At each end of a field robot a housing holds four sonar boards, 43 x 20 mm, each with two 16 mm cans 24 mm apart. Two look ahead, one looks 45° to each side. Zero is the middle of its lower back edge, on a 1.5 mm sheet wall that rises to z = 19 mm; forward is -y. The wall has 3.4 mm holes at x = ±44, z = 10 mm, and a window of 18.4 x 11.4 mm, with 3.7 mm corners, at x = -25, z = 8.5 mm for the leads. A lid lies at z = 44 mm, with screws at x = ±62, y = -7 and x = 0, y = -44.5 mm. Brackets grip its ends at x = ±92 mm, with screws at y = -8, z = 21 mm. All are 2.9 mm tapping screws. A 104 x 30 mm grille covers the front, 40.5 x 20 mm cloths the sides. A palm may press with 100 N at y = -38 mm. Four a year, for dusty fields.

Angled faces, collars and screw bosses in one thin shell call for powder-printed PA12. The brackets fix the width at 184 mm. Cutting 32 mm off each front corner gives a 45° face about 45 mm long, enough for a 43 mm board, and leaves 120 mm in front for the other two at x = ±24 mm.

Walls are 2 mm. Each can sits in its own collar with a 14.5 mm mouth. The collar's bore is 0.3 mm wider than the can, so silicone must close the gap; then sound can't leak from one can to its neighbour inside the housing. Shallow recesses take the grille and the cloths, and leave 1 mm of wall behind the grille and 1.5 mm behind the cloths.

The palm's 100 N acts 38 mm out and tips the bar about its lower edge. The two wall screws, 10 mm above that edge, then pull with 190 N each, so they get 8 mm bosses, 9 mm deep. Two ribs at x = ±48 mm lead the load from the front wall to these screws.

A printed collar pokes through the wall's window and guards the leads from the sheet's edge.

CAD program (build123d, mm):

```python
"""Sonar bar."""

from build123d import *

PILOT = 2.3
PRINT_PLAY = 0.3  # round what lies in a printed pocket
SHEET_T = 1.5
BAR_W = 184
BAR_L = 50
BAR_H = 44
BAR_WING = 32
BAR_WALL = 2
BAR_SCREWS, BAR_WAY = [(-44, 10), (44, 10)], (-25, 8.5)
BAR_RIB_X, BAR_RIB_BACK, BAR_RIB_FRONT = 48, 24, 5  # ribs lead the palm's press from the front wall to the screws; they slope under the sonars' way in
BAR_WAY_SIZE = (15, 8, 2)
BAR_BUSH = (18, 11, 3.5)
BAR_CHEEK_SCREW = (-8, 21)
LID_SCREWS = [(-62, -7), (62, -7), (0, -44.5)]
SONAR_CAN_D = 16
SONAR_CAN_L = 12
SONAR_PITCH = 24
SONAR_X, SONAR_Z, SONAR_MOUTH_D, SONAR_COLLAR_D, SONAR_COLLAR_L = 24, 22, 14.5, 20, 6
GRILLE_W = 104
GRILLE_H = 30
GRILLE_SUNK = 1
WING_SCREEN = (40.5, 20)
SCREEN_T = 0.5
SCREEN_R = 1
X, Y, Z = Vector(1, 0, 0), Vector(0, 1, 0), Vector(0, 0, 1)
UP, DOWN = (Align.CENTER, Align.CENTER, Align.MIN), (Align.CENTER, Align.CENTER, Align.MAX)
CUT = Mode.SUBTRACT


def frame(at, way, across=None):
    """A place with its z along way, and its x as near to across as can be."""
    way = Vector(way).normalized()
    across = Vector(across) if across else (Y if abs(way.X) > 0.9 else X)
    return Location(Plane(Vector(at), x_dir=across - way * across.dot(way), z_dir=way))


def boss(d, start, end, mode=Mode.ADD):
    start, end = Vector(start), Vector(end)
    with Locations(frame(start, end - start)):
        Cylinder(d / 2, (end - start).length, align=UP, mode=mode)


def bore(d, start, end):
    boss(d, start, end, CUT)


def block(xs, ys, zs, mode=Mode.ADD):
    with Locations((sum(xs) / 2, sum(ys) / 2, sum(zs) / 2)):
        Box(abs(xs[1] - xs[0]), abs(ys[1] - ys[0]), abs(zs[1] - zs[0]), mode=mode)


def outline(plane, points, radius=0):
    with BuildSketch(plane) as shape:
        with BuildLine():
            Polyline(*points, close=True)
        make_face()
        if radius:
            fillet(shape.vertices(), radius)
    return shape.sketch


def bar_outline():
    half = [(BAR_W / 2, 0), (BAR_W / 2, BAR_WING - BAR_L), (BAR_W / 2 - BAR_WING, -BAR_L)]
    return outline(Plane.XY, half + [(-x, y) for x, y in reversed(half)], 3)


def sonar_places():
    """In the bar, two ahead and then one in each wing: z looks out through the wall, from the board's front face."""
    walls = [(Vector(side * SONAR_X, -BAR_L), -Y) for side in (-1, 1)] + [(Vector(side * (BAR_W - BAR_WING) / 2, BAR_WING / 2 - BAR_L), Vector(side, -1).normalized()) for side in (-1, 1)]
    return [frame(at + Z * SONAR_Z - out * (BAR_WALL + SONAR_CAN_L), out, Z.cross(out)) for at, out in walls]


def bar_faces():
    """The middle of the bar's front face, and of each wing's."""
    return [frame((0, -BAR_L, SONAR_Z), -Y, X), *[place * Pos(Z * (SONAR_CAN_L + BAR_WALL)) for place in sonar_places()[2:]]]


def recess(face, size, depth):
    """The seat of a grille or a screen."""
    with BuildSketch(Plane(face)) as shape:
        RectangleRounded(size[0] + PRINT_PLAY, size[1] + PRINT_PLAY, SCREEN_R)
    extrude(shape.sketch, -depth, mode=CUT)


front, *wings = bar_faces()
shape = bar_outline()
room = offset(shape, -BAR_WALL)
rib = [(-BAR_WALL, BAR_WALL), (-BAR_WALL, BAR_RIB_BACK), (BAR_WALL - BAR_L, BAR_RIB_FRONT), (BAR_WALL - BAR_L, BAR_WALL)]
with BuildPart() as bar:
    extrude(shape, BAR_H, dir=Z)
    extrude(room.moved(Location(Z * BAR_WALL)), BAR_H, dir=Z, mode=CUT)
    for place in sonar_places():
        face = place * Pos(Z * (SONAR_CAN_L + BAR_WALL))
        with Locations(face), GridLocations(SONAR_PITCH, 1, 2, 1):  # each can is sealed in a collar and has a mouth of its own
            with Locations(-Z * BAR_WALL):
                Cylinder(SONAR_COLLAR_D / 2, SONAR_COLLAR_L - BAR_WALL, align=DOWN)
                Cylinder((SONAR_CAN_D + PRINT_PLAY) / 2, SONAR_COLLAR_L, align=DOWN, mode=CUT)
            Cylinder(SONAR_MOUTH_D / 2, BAR_WALL, align=DOWN, mode=CUT)
    recess(front, (GRILLE_W, GRILLE_H), GRILLE_SUNK)
    for wing in wings:
        recess(wing, WING_SCREEN, SCREEN_T)
    for side in (-1, 1):
        at = Vector(side * BAR_W / 2, *BAR_CHEEK_SCREW)
        boss(7, at - X * side, at - X * side * 8)
        bore(PILOT, at, at - X * side * 8)
        extrude(outline(Plane.YZ.offset(side * BAR_RIB_X), rib), BAR_WALL / 2, both=True)
    for x, y in LID_SCREWS:
        block((x - 3, x + 3), (y - 3, -1) if y > -BAR_L / 2 else (y + 3, 1 - BAR_L), (BAR_H - 11, BAR_H))
        bore(PILOT, (x, y, BAR_H), (x, y, BAR_H - 11))
    for x, z in BAR_SCREWS:
        boss(8, (x, 0, z), (x, -9, z))
        bore(PILOT, (x, 0, z), (x, -9, z))
    for size, mode in ((BAR_BUSH, Mode.ADD), (BAR_WAY_SIZE, CUT)):  # guards the leads in the sheet wall's window
        with BuildSketch(Plane.XZ.offset(BAR_WALL)), Locations(BAR_WAY):
            RectangleRounded(*size)
        extrude(amount=-BAR_WALL - SHEET_T - 1, mode=mode)

result = bar.part
```
